- The pressure wall of an underwater drone's electronics hull, between two end caps.
- Datum: either end face; both ends are alike.
- Caps: flanges of 154 mm diameter, 228 mm apart. Spigots of 129.9 mm diameter reach 18 mm in.
- Seals: each spigot carries two O-rings, in grooves from 3 to 7.7 mm and from 10 to 14.7 mm.
- Screws: six M4 at each end, on a 142 mm circle, 60° apart.
- Outside: foam with a bore of 155 mm.
- Pressure: 10.1 MPa from outside, at 1,000 m.
- Sea water outside, dry inside. The caps come off for service.
- 60 a year.

Outside pressure sets the wall, and the cap screws set the ends. In 6061-T6 a 130 mm bore with a 5 mm wall carries 2 x 10.1 x 70² / (70² - 65²) = 147 MPa at its inner face, against a yield of 276. Held round by its caps, the 228 mm tube would buckle elastically only at about 2.42 x 69,000 x (5 / 135)^2.5 / (0.92 x 1.60) = 30 MPa. It yields first, from 10.1 x 276 / 147 = 19 MPa, 1.9 times the load. Aluminium keeps the hull light and leads heat to the sea.

An M4 thread would leave only 0.5 mm on each side in a 5 mm wall. Each end therefore has a collar of 154 mm diameter, 16 mm long, where the threads have 4 mm on either side. Both O-rings seal inside this thicker part. A 12 mm taper leads down to the 140 mm middle, without a sharp step.

The piece is turned from thick tube, then the collars are milled and tapped. Flutes between the screws take the collars down to 143 mm, where 6.5 mm of wall remains. A 1 mm chamfer at each mouth lets the O-rings in without cutting them. The surface is anodised.

The model, in build123d:

```python
"""Hull tube."""

import math
from build123d import *

PITCH = {3: 0.5, 4: 0.7, 5: 0.8, 6: 1.0, 8: 1.25, 10: 1.5, 16: 1.5}
RUN_OUT = 3  # pitches drilled beyond a blind thread
BULKHEAD_Y = (234, 494)
BULKHEAD_T = 10
HOUSING_D = 154
BORE = 130
CAP_BOLT_R = 71
FLUTE_ROOT_D, FLUTE_W, FLUTE_END, FLUTE_PORT_END = 143, 17, 9, 15  # a flute's centre line ends FLUTE_END degrees from a cap screw, and its round end runs on; FLUTE_PORT_END isn't used on this tube
HULL_D = 140
COLLAR_L = 16
HULL_Y = (BULKHEAD_Y[0] + BULKHEAD_T + 1, BULKHEAD_Y[1] - 1)  # outer faces of the cap flanges, each 1 mm clear of a cross plate that carries the hull
HULL_CAP_FLANGE = 10
HULL_L = HULL_Y[1] - HULL_Y[0] - 2 * HULL_CAP_FLANGE
DOWN = (Align.CENTER, Align.CENTER, Align.MAX)


def polar(radius, angle):
    return radius * math.cos(math.radians(angle)), radius * math.sin(math.radians(angle))


def spot(at, way):
    """A place on a face, with z along its outward normal."""
    return Plane(origin=at, z_dir=way).location


def ring_of(radius, angles, z, way=1):
    return [spot((*polar(radius, a), z), (0, 0, way)) for a in angles]


def outline(*corners):
    """A closed sketch through corners (u, v); a third number rounds the corner, or chamfers it if negative."""
    with BuildSketch() as sketch:
        with BuildLine():
            Polyline(*[c[:2] for c in corners], close=True)
        make_face()
        for u, v, size in (c for c in corners if len(c) == 3):
            corner = sketch.vertices().sort_by_distance((u, v, 0))[0]
            fillet(corner, size) if size > 0 else chamfer(corner, -size)
    return sketch.sketch


def section(*corners):
    """Half the section of a round piece, in (radius, z)."""
    return Plane.XZ * outline(*corners)


def drilled(d, depth):
    Cylinder(d / 2, depth, align=DOWN, mode=Mode.SUBTRACT)


def tapped(d, depth):
    """A blind thread, with its core hole running on."""
    drilled(d, depth)
    drilled(round(d - PITCH[d], 1), depth + RUN_OUT * PITCH[d])


SIX_BOLTS = range(30, 360, 60)


def flutes(port=None, flat=None):
    """Between the cap screws. If port or flat is given, they keep off a port at that screw's angle, or off a flat; this tube has neither."""
    with BuildSketch() as cuts:
        for first, last in ((a, a + 60) for a in SIX_BOLTS if (a + 30) % 360 != flat):
            start, end = (FLUTE_PORT_END if a == port else FLUTE_END for a in (first, last))
            SlotArc(Edge.make_circle((FLUTE_ROOT_D + FLUTE_W) / 2, start_angle=first + start, end_angle=last - end), FLUTE_W)
    return cuts.sketch


r, collar = HULL_D / 2, HOUSING_D / 2
with BuildPart() as tube:
    revolve(section((BORE / 2, 0, -1), (collar, 0), (collar, COLLAR_L), (r, COLLAR_L + 12), (r, HULL_L - COLLAR_L - 12), (collar, HULL_L - COLLAR_L), (collar, HULL_L), (BORE / 2, HULL_L, -1)), Axis.Z)
    extrude(flutes(), HULL_L, dir=(0, 0, 1), mode=Mode.SUBTRACT)
    with Locations(*ring_of(CAP_BOLT_R, SIX_BOLTS, 0, -1), *ring_of(CAP_BOLT_R, SIX_BOLTS, HULL_L)):
        tapped(4, 10)

result = tube.part
```
